- Flat spring between the base and the shaking bowl of a screw feeder. The bowl stands on three packs of them, twelve leaves in all.
- A magnet drives the bowl at 100 Hz with a throw of 0.2 mm. The springs should tune it just above that.
- Moving mass, reduced for the base's own movement: about 3.7 kg, an estimate.
- At each end an M8 bolt and a clamp 20 mm long press the pack on a milled seat. The bolts are 67 mm apart.
- Ledges beyond the two seats leave 88 mm for the length. The seats are 22 mm wide.
- The magnet's gap is set by shifting the packs slightly before the bolts are tightened.
- Runs for years, one shift a day, in dry air.
- 1,920 a year.

Stiffness settles this part. The clamps leave 67 - 20 = 47 mm free. A leaf 20 mm wide and 1.5 mm thick, held at both ends, has 12EI/L³ = 134 N/mm. Twelve give 1.6 kN/mm, which with 3.7 kg comes to 105 Hz. As the mass is an estimate, the tuning must be checked on the first feeder.

A throw of 0.2 mm bends each leaf to 3Etδ/L² = 84 MPa, low for spring steel that must last for years. One thick spring with the stiffness of four leaves would be 2.4 mm thick and be stressed about 1.6 times as high.

The leaves are laser cut from hardened strip, so they stay flat without heat treatment, then tumbled to take the sharp edges off and blackened. They are 87 mm long, with corners of 2 mm radius. The holes are 8.5 mm, whose play lets the gap be set.

The part in CadQuery (millimetres):

```python
"""Feeder leaf."""

import cadquery as cq

LEAF_L = 87
LEAF_W = 20
LEAF_T = 1.5
LEAF_HOLES = 67

leaf = (
    cq.Workplane("XY")
    .box(LEAF_W, LEAF_L, LEAF_T, centered=(True, True, False))
    .edges("|Z")
    .fillet(2)
    .faces(">Z")
    .workplane(origin=(0, 0, LEAF_T))
    .rarray(1, LEAF_HOLES, 1, 2)
    .hole(8.5)
)

result = leaf
```
